When a robot joint loses power, a 5 mm pin drops parallel to the rotor's axis, 35 mm from it, and must catch a part on the rotor within 1° of joint travel, through a 100:1 gear. The pin weighs 9.9 g, is pushed by 3.5 N, has a stroke of 2.8 mm and strikes with about 4 kN at 3,000 rpm. So that the gear survives, the caught part slips: a spring clamps it with 125 N between a lining (friction 0.4) and the flange of a plastic bush (friction 0.2), both 56 mm across. The bush's sleeve is 45.2 mm outside, and the lining 44 mm inside. The bore round everything is 85 mm. 4,500 are needed a year.

One degree at the joint is 100° at the rotor, so four teeth, 90° apart, are the fewest that do. Fewer teeth mean wider gaps for the pin. With teeth 8 mm wide a gap stays open for 68.6°, or 3.8 ms at 3,000 rpm.

The plate is 2 mm thick. The pin crosses that in √(2 × 0.002 × 0.0099 / 3.5) = 3.4 ms, just in time, and the stroke leaves 0.8 mm for clearance above and below.

The teeth reach 36.5 mm from the axis, past the line where the pin touches. The roots have 2 mm fillets. A 4 kN blow 4.8 mm from the weakest section, where the tooth is 8.3 mm wide, bends it with 19,200 / 23 = 830 MPa. That calls for hardened 42CrMo4. The body is 58 mm across, covering the lining, and the 45.4 mm bore runs free on the bush. Laser cutting gives the whole outline. Blacking protects it only a little, for it must go without its usual oil: on the lining that would lower the friction, and the brake could let the arm sink. So the star is degreased before it is fitted.

The model, in FreeCAD:

```python
"""Large brake star. Without power the solenoid's pin drops between two of its four teeth, and the star slips, dry, between its lining (friction 0.4) and its bush (0.2).
Large: 125 N x 0.6 x 25 mm = 1.9 N m; small: 21 N x 0.6 x 15.5 mm = 0.2 N m; each is tried on the bench to +-15%. So it holds 160 (17) N m at the
joint without the gear's friction, and with it puts 330 (35) N m at most on a reducer that bears 369 (54) in an emergency."""

import FreeCAD as App
import Part
from FreeCAD import Vector

in_pcd, in_m = 35.5, 3
star, tooth, brake_r, clutch = 2, (8, 1.5), 35, (56, 44, 0.4, 2, 3.5)
BUSH = 0.8  # the wall of the star's bush
STAR_TEETH = 4
HEAD = {2: 3.8, 2.5: 4.5, 3: 5.5, 4: 7, 5: 8.5}
hub_r = (in_pcd + HEAD[in_m]) / 2 + 1.2
bush_r = hub_r + 0.1 + BUSH


def upright(shape):
    return [e for e in shape.Edges if abs(e.CenterOfMass.z - star / 2) < 1e-4]


width, past = tooth  # a tooth reaches so far past the pin's middle
reach = brake_r + past
bar = Part.makeBox(2 * reach, width, star, Vector(-reach, -width / 2, 0))
bar = bar.makeFillet(0.3, upright(bar))
bars = [bar.rotated(Vector(0, 0, 0), Vector(0, 0, 1), angle) for angle in range(180 // STAR_TEETH, 180, 360 // STAR_TEETH)]

# the disc's seam lies inside a tooth
disc = Part.makeCylinder(clutch[0] / 2 + 1, star).rotated(Vector(0, 0, 0), Vector(0, 0, 1), 180 / STAR_TEETH)
body = disc.multiFuse(bars).removeSplitter()
corners = [e for e in upright(body) if e.CenterOfMass.distanceToPoint(Vector(0, 0, star / 2)) < clutch[0] / 2 + 1.1]
body = body.makeFillet(width / 4, corners)

result = body.cut(Part.makeCylinder(bush_r + 0.1, star + 2, Vector(0, 0, -1)))
Part.show(result)
```
